Two circuit boards in a small robot must be held 11.8 mm apart, face to face, by one main support. The lower board carries the wheel's motor.

Taking the lower board's top face as zero: that board is 1.6 mm thick, with a 3.1 mm plated hole for the support. The motor lies tight against its underside, so nothing may come through. The upper board spans 11.8 to 13.4 mm and has a 3.2 mm hole. An M3 x 8 screw comes down through it, over a 0.5 mm washer, and must be removable for service. Screwdrivers pass 9.25 mm to either side; stay within 6 mm radius.

In normal running the support is pulled with 3.2 N, and a hard landing can multiply that by thirty. The joint with the lower board is permanent. Twenty a year are enough.

The lower joint is permanent, in a plated hole, and the upper one comes apart, so I solder the foot and tap the head. Brass C360 turns, taps and solders well, and a lathe needs no special tool for twenty pieces. The pillar is tinned for the solder.

The tip is 3 mm across, to centre in the 3.1 mm hole, and 1.3 mm long. It stops 0.3 mm short of the board's underside and can't touch the motor. Above it, a foot 5.5 mm across and 1.5 mm high widens the soldered area. Its face and the head's face set the 11.8 mm spacing.

The body is 4.8 mm across, which leaves 0.9 mm round the M3 thread. The screw reaches 8 - 1.6 - 0.5 = 5.9 mm into the pillar, so the thread is 7 mm deep and the screw clamps before it bottoms. A hard landing's 3.2 x 30 = 96 N is light work for an M3 thread. A small chamfer eases the tip into its hole; the one round the head only takes off the sharp edge.

The part in CadQuery (millimetres):

```python
"""Carrier pillar. Its foot is soldered to the lower board, whose top face is z = 0; a screw through the upper board, whose underside is at LOWER_Z above the ground, holds its head."""

import cadquery as cq

BOARD_T = 1.6
LOWER_Z = 33.4
WHEEL_D = 30
AXLE_Z = WHEEL_D / 2
GEAR_H = 10
CARRIER_Z = AXLE_Z + GEAR_H / 2
CARRIER_TOP = CARRIER_Z + BOARD_T
PILLAR_D = 4.8
PILLAR_FOOT_D = 5.5
PILLAR_FOOT_H = 1.5
PILLAR_TIP_D = 3
PILLAR_TIP_L = 1.3
PILLAR_THREAD = 3
PILLAR_THREAD_L = 7
PIN_EDGE = 0.15
PIN_L = LOWER_Z - CARRIER_TOP

pillar = (
    cq.Workplane("XY", origin=(0, 0, -PILLAR_TIP_L))
    .circle(PILLAR_TIP_D / 2)
    .extrude(PILLAR_TIP_L)
    .faces(">Z")
    .workplane()
    .circle(PILLAR_FOOT_D / 2)
    .extrude(PILLAR_FOOT_H)
    .faces(">Z")
    .workplane()
    .circle(PILLAR_D / 2)
    .extrude(PIN_L - PILLAR_FOOT_H)
    .faces("<Z or >Z")
    .edges()
    .chamfer(PIN_EDGE)
    .faces(">Z")
    .workplane()
    .hole(PILLAR_THREAD, PILLAR_THREAD_L)  # M3
)

result = pillar
```
